- Job: close the air cylinder of a rotary table's clamp, guide the ring piston's inside and hold the shaft's seal. Each table has two, so 600 a year.
- Datum: the casting's back face; depths go inward.
- Casting: 152 mm bore to 14.5 mm depth, with a 2 mm lead-in that opens to 153.5 mm. A 4 mm air way enters radially at 180 degrees, centred at 12 mm depth.
- Piston: 70 mm bore, resting against the cover at 8 mm depth and moving 1.1 mm inward. Its bore has a 2.5 mm lead-in and ends at 22 mm depth.
- Shaft: 55 mm, turning, with a 55 × 72 × 8 lip seal.
- Screw heads turn with the shaft at 25 mm depth.
- Room outside: 176 mm diameter and 9 mm height.
- Load: air at 4.9 bar. Without air, springs press the piston against the cover with 870 N; they relax over 6 mm. Oil lies inside, coolant may reach the outside.
- The cover must come off for service although its seals grip.

Three seals must share one axis here, so the cover is turned from C45 hollow bar.

- **Casting:** a 151.97 mm register centres the cover. Its O-ring groove leaves 2.5 mm for a 3 mm cord, a firm squeeze for a joint that stands still.
- **Piston:** the 69.85 mm hub carries a groove that leaves 2.65 mm, so the sliding O-ring drags less. The hub ends at 23 mm depth, 2 mm short of the turning screw heads.
- **Shaft:** the lip seal sits in a 72 mm bore, against the shoulder of the 58 mm bore.

Air pushes with π/4 × (152² − 70²) × 0.49 = 7.0 kN, or 500 N on each of fourteen M5 screws. None sits at 180 degrees, where its tapped hole could run into the air way. Counterbores 5.2 mm deep sink the heads in the 8 mm flange.

Eight M5 jack threads press the cover off evenly. Before that, slacken all fourteen screws in turn, as the springs behind the piston can push the cover up to 6 mm out. The rim also has one M4 thread.

The model, in OpenSCAD:

```openscad
/* Cylinder cover. The casting's back face is at z = 72 and z grows outward, so a depth is 72 - z. */

$fn = 96;
eps = 0.01;

PITCH = 0.7;       // M4
TAP_DRILL = 3.3;
EDGE = 0.5;
PLAY = 0.03;

BACK = 72;
COVER_FACE = 80;
PISTON_FLANGE = 49;
SPIGOT_FACE = 64;

// Diameters outside
HUB = 69.85;
SPIGOT = 152 - PLAY;
FLANGE = 174;

// Diameters inside
BORE = 58;
RECESS = 72;

// Diameter at the bottom, from z, to z
HUB_GROOVE = [64.7, 55, 59];
COVER_GROOVE = [147, 65.5, 69.5];

COVER_HOLES = [-15, 15, 45, 67.5, 90, 112.5, 135];
JACK_TAPS = [-24, 24, 52, 128];
HOLES_R = 81;
HOLE = 5.5;
SINK = [9.5, 5.2];  // diameter, depth
JACK_TAP = 5;
RIM_TAP = 4;
RIM_TAP_DEPTH = 6;
RIM_TAP_ANGLE = 97;

module opposed(r, angles) {
    for (half = [0, 180], a = angles)
        rotate([0, 0, a + half])
            translate([r, 0, 0])
                children();
}

// Half section (r, z), with the edges that stand out chamfered
module section() {
    difference() {
        polygon([
            // outside
            [HUB / 2 - EDGE, PISTON_FLANGE],
            [HUB / 2, PISTON_FLANGE + EDGE],
            [HUB / 2, SPIGOT_FACE],
            [SPIGOT / 2 - EDGE, SPIGOT_FACE],
            [SPIGOT / 2, SPIGOT_FACE + EDGE],
            [SPIGOT / 2, BACK],
            [FLANGE / 2 - EDGE, BACK],
            [FLANGE / 2, BACK + EDGE],
            [FLANGE / 2, COVER_FACE - EDGE],
            [FLANGE / 2 - EDGE, COVER_FACE],
            // bore
            [RECESS / 2 + EDGE, COVER_FACE],
            [RECESS / 2, COVER_FACE - EDGE],
            [RECESS / 2, BACK],
            [BORE / 2 + EDGE, BACK],
            [BORE / 2, BACK - EDGE],
            [BORE / 2, PISTON_FLANGE + EDGE],
            [BORE / 2 + EDGE, PISTON_FLANGE]
        ]);
        for (g = [HUB_GROOVE, COVER_GROOVE])
            translate([g[0] / 2, g[1]])
                square([5, g[2] - g[1]]);
    }
}

module through(d) {
    translate([0, 0, BACK - eps])
        cylinder(d = d, h = COVER_FACE - BACK + 2 * eps);
}

module cover_hole() {
    through(HOLE);
    translate([0, 0, COVER_FACE - SINK[1]])
        cylinder(d = SINK[0], h = SINK[1] + eps);
}

module rim_tap() {
    rotate([0, 0, RIM_TAP_ANGLE])
        translate([FLANGE / 2 + eps, 0, (BACK + COVER_FACE) / 2])
            rotate([0, -90, 0]) {
                cylinder(d = RIM_TAP, h = RIM_TAP_DEPTH + eps);
                cylinder(d = TAP_DRILL, h = RIM_TAP_DEPTH + 2 * PITCH + eps);
            }
}

difference() {
    rotate_extrude($fn = 360) section();
    opposed(HOLES_R, COVER_HOLES) cover_hole();
    opposed(HOLES_R, JACK_TAPS) through(JACK_TAP);
    rim_tap();
}
```
